This part closes the drive end of a linear slide and carries the buyer's servo, which gives 3.82 N m at peak. Heights are from the slide's underside, depths from the plate's inner face.

- The motor axis is at x = 0, z = 53. The shaft is 14 x 30.
- It must take either flange: 60 square with pilot 50 and M4 on a 70 circle, or 80 square with pilot 70 and M5 on a 90 circle.
- A 32 mm coupling turns on the axis and reaches 5 mm into the plate. The driven screw's end lies 20 mm behind the inner face.
- The base, 170 wide, offers M8 threads at (±51, 26) and (±69, 8), and 4 mm dowels at (±22.5, 10), 6 proud.
- A top cover, roof at z = 95, hangs on two 4 mm pins at (±50, 84).
- Yearly need: 600.

Two motors on one axis call for a stepped seat. The 80 mm motor sits on the outer face, in a 70 mm pilot. The 60 mm motor sits 5 mm deeper, in a square pocket with its own 50 mm pilot. Two steps of 5 and a 6 mm web make 16 mm.

That thickness also places the shaft. The smaller motor's shaft ends 19 mm behind the inner face, 1 mm short of the screw. A 14 mm plate with the same steps would let them collide.

The 62 mm pocket is turned 10 degrees. Straight, its corners would break into the M5 threads; turned, about 3 mm of metal remains.

The coupling turns in a 35 mm bore. M8 heads are sunk 10 mm, out of the motor's way. One dowel enters a hole and the other a slot, which takes up pitch error. The plate is milled from 6061-T6, with outline and both pilots in one set-up, so they share a centre.

The model, in build123d:

```python
"""Motor plate. Its inner face lies on z = 0, the motor's side is +z, and heights above the slide's underside, z in the brief, run along y."""

import math
from build123d import *

AXIS_Z = 53  # the screw's axis above the underside
LEAD_IN = 0.5  # chamfer at bores
EDGE = 0.3  # chamfer at tapped and reamed holes and at small bores
DRILL_POINT = 118
CLEARANCE = {2.5: 2.7, 3: 3.4, 4: 4.5, 6: 6.6, 8: 9}
DOWEL_SLIP_D, DOWEL_SLIP_DEPTH = 4.02, 7
DOWEL_SLOT = 1  # between the slot's centres: it takes up the error in the pair's pitch
DOWEL_DRILL, REAM_ROOM = 3.8, 0.5  # drilled hole under a reamed one
WIDTH = 170
FOOT_X, FOOT_Z = 80, 9  # bevel at the underside
SHOULDER_Z = 54  # the sides lean in from here
CORNER_X, CORNER_Z, CORNER_R = 70, 91, 4
CROWN_X, HEIGHT = 41, 95
RIB_X = 22.5
END_UPPER, END_LOWER = (51, 26), (69, 8)  # x, z of the screws into the base
END_M = 8
END_SINK_D, END_SINK_DEPTH = 14, 10
END_DOWEL_Z = 10
MOTOR_PLATE_T = 16
SERVO80_PILOT, SERVO80_PCD, SERVO80_M = 70, 90, 5  # 80 mm flange of a flat 400 W servo with a 14 shaft, pilot H7
SERVO60_PILOT, SERVO60_PCD, SERVO60_M = 50, 70, 4  # 60 mm servo flange, pilot H7
SERVO60_SQUARE, SERVO60_R, SERVO60_TURN = 62, 2.5, -10  # its pocket is turned to miss the larger pattern
MOTOR_STEP = 5  # depth of each pilot
MOTOR_BORE = 35
COVER_PIN_X, COVER_PIN_Z = 50, 84  # the top cover hangs on two pins here
SIDES = (-1, 1)


def ring_of(pcd, angles, centre=(0, 0)):
    return [(centre[0] + pcd / 2 * math.cos(math.radians(a)), centre[1] + pcd / 2 * math.sin(math.radians(a))) for a in angles]


MOTOR_END_SCREWS = [(s * x, z) for s in SIDES for x, z in (END_UPPER, END_LOWER)]
END_DOWELS = [(s * RIB_X, END_DOWEL_Z) for s in SIDES]
COVER_PINS = [(s * COVER_PIN_X, COVER_PIN_Z) for s in SIDES]
SERVO80_HOLES = ring_of(SERVO80_PCD, range(45, 360, 90), (0, AXIS_Z))
SERVO60_HOLES = ring_of(SERVO60_PCD, range(45 + SERVO60_TURN, 360, 90), (0, AXIS_Z))
DOWNWARD = (180, 0, 0)


def both_halves(half):
    """A closed outline from its right half, which runs upward."""
    return [*half, *[(-x, z) for x, z in reversed(half)]]


def turned(*corners):
    """The solid that an outline of (radius, z) gives about z."""
    with BuildPart() as solid:
        with BuildSketch(Plane.XZ):
            with BuildLine():
                Polyline(*corners, close=True)
            make_face()
        revolve(axis=Axis.Z)
    return solid.part


def point_of(d):
    """Length of a twist drill's point."""
    return d / 2 / math.tan(math.radians(DRILL_POINT / 2))


def bore(d, depth, lead_in=LEAD_IN):
    """A flat-bottomed hole with a chamfered mouth, from z = 0 down."""
    return turned((0, 0), (d / 2 + lead_in, 0), (d / 2, -lead_in), (d / 2, -depth), (0, -depth))


def drilled(d, depth):
    """A blind hole with its drill point, from z = 0 down."""
    return turned((0, 0), (d / 2, 0), (d / 2, -depth), (0, -depth - point_of(d)))


def reamed(d, depth):
    """A blind dowel hole with the drilled hole under it, from z = 0 down."""
    core, floor = DOWEL_DRILL, depth + REAM_ROOM
    return turned((0, 0), (d / 2 + EDGE, 0), (d / 2, -EDGE), (d / 2, -depth), (core / 2, -depth), (core / 2, -floor), (0, -floor - point_of(core)))


def slotted(d, depth):
    """A blind dowel slot along x, milled out from the drilled hole under it, from z = 0 down."""
    with BuildPart() as slot:
        with BuildSketch():
            SlotCenterToCenter(DOWEL_SLOT, d)
        extrude(amount=-depth)
        with BuildSketch():
            SlotCenterToCenter(DOWEL_SLOT, d + 2 * EDGE)
        with BuildSketch(Plane.XY.offset(-EDGE)):
            SlotCenterToCenter(DOWEL_SLOT, d)
        loft()
        add(drilled(DOWEL_DRILL, depth + REAM_ROOM))
    return slot.part


def dowel_seats():
    """What takes a pair of dowels: a hole for the first, a slot for the second."""
    return reamed(DOWEL_SLIP_D, DOWEL_SLIP_DEPTH), slotted(DOWEL_SLIP_D, DOWEL_SLIP_DEPTH)


def plate_outline():
    with BuildSketch() as outline:
        Polygon(*both_halves([(FOOT_X, 0), (WIDTH / 2, FOOT_Z), (WIDTH / 2, SHOULDER_Z), (CORNER_X, CORNER_Z), (CROWN_X, HEIGHT)]), align=None)
        fillet([v for v in outline.vertices() if abs(v.Y - CORNER_Z) < 0.01], CORNER_R)
    return outline.sketch


def motor_pocket():
    """The 80 mm servo's pilot, with room for the corners of the 60 mm servo's flange."""
    with BuildSketch() as pocket:
        with Locations((0, AXIS_Z)):
            Circle(SERVO80_PILOT / 2)
            RectangleRounded(SERVO60_SQUARE, SERVO60_SQUARE, SERVO60_R, rotation=SERVO60_TURN)
    return pocket.sketch


floor = MOTOR_PLATE_T - MOTOR_STEP
with BuildPart() as plate:
    with BuildSketch():
        add(plate_outline())
    extrude(amount=MOTOR_PLATE_T)
    with BuildSketch(Plane.XY.offset(floor)):
        add(motor_pocket())
    extrude(amount=MOTOR_STEP, mode=Mode.SUBTRACT)
    chamfer(plate.faces().sort_by(Axis.Z)[-1].inner_wires()[0].edges(), EDGE)
    with Locations((0, AXIS_Z, floor)):
        add(bore(SERVO60_PILOT, MOTOR_STEP), mode=Mode.SUBTRACT)
    with Locations((0, AXIS_Z, floor - MOTOR_STEP), Location((0, AXIS_Z, 0), DOWNWARD)):
        add(bore(MOTOR_BORE, floor - MOTOR_STEP), mode=Mode.SUBTRACT)
    for holes, m, z in ((SERVO80_HOLES, SERVO80_M, MOTOR_PLATE_T), (SERVO60_HOLES, SERVO60_M, floor)):  # tapped through
        with Locations(*[(x, y, z) for x, y in holes]):
            add(bore(m, z, EDGE), mode=Mode.SUBTRACT)
    with Locations(*[(x, y, MOTOR_PLATE_T) for x, y in MOTOR_END_SCREWS]):
        CounterBoreHole(CLEARANCE[END_M] / 2, END_SINK_D / 2, END_SINK_DEPTH)
    for (x, y), seat in zip(END_DOWELS, dowel_seats()):
        with Locations(Location((x, y, 0), DOWNWARD)):
            add(seat, mode=Mode.SUBTRACT)
    with Locations(*[Location((x, y, 0), DOWNWARD) for x, y in COVER_PINS]):
        add(reamed(DOWEL_SLIP_D, DOWEL_SLIP_DEPTH), mode=Mode.SUBTRACT)

result = plate.part
```
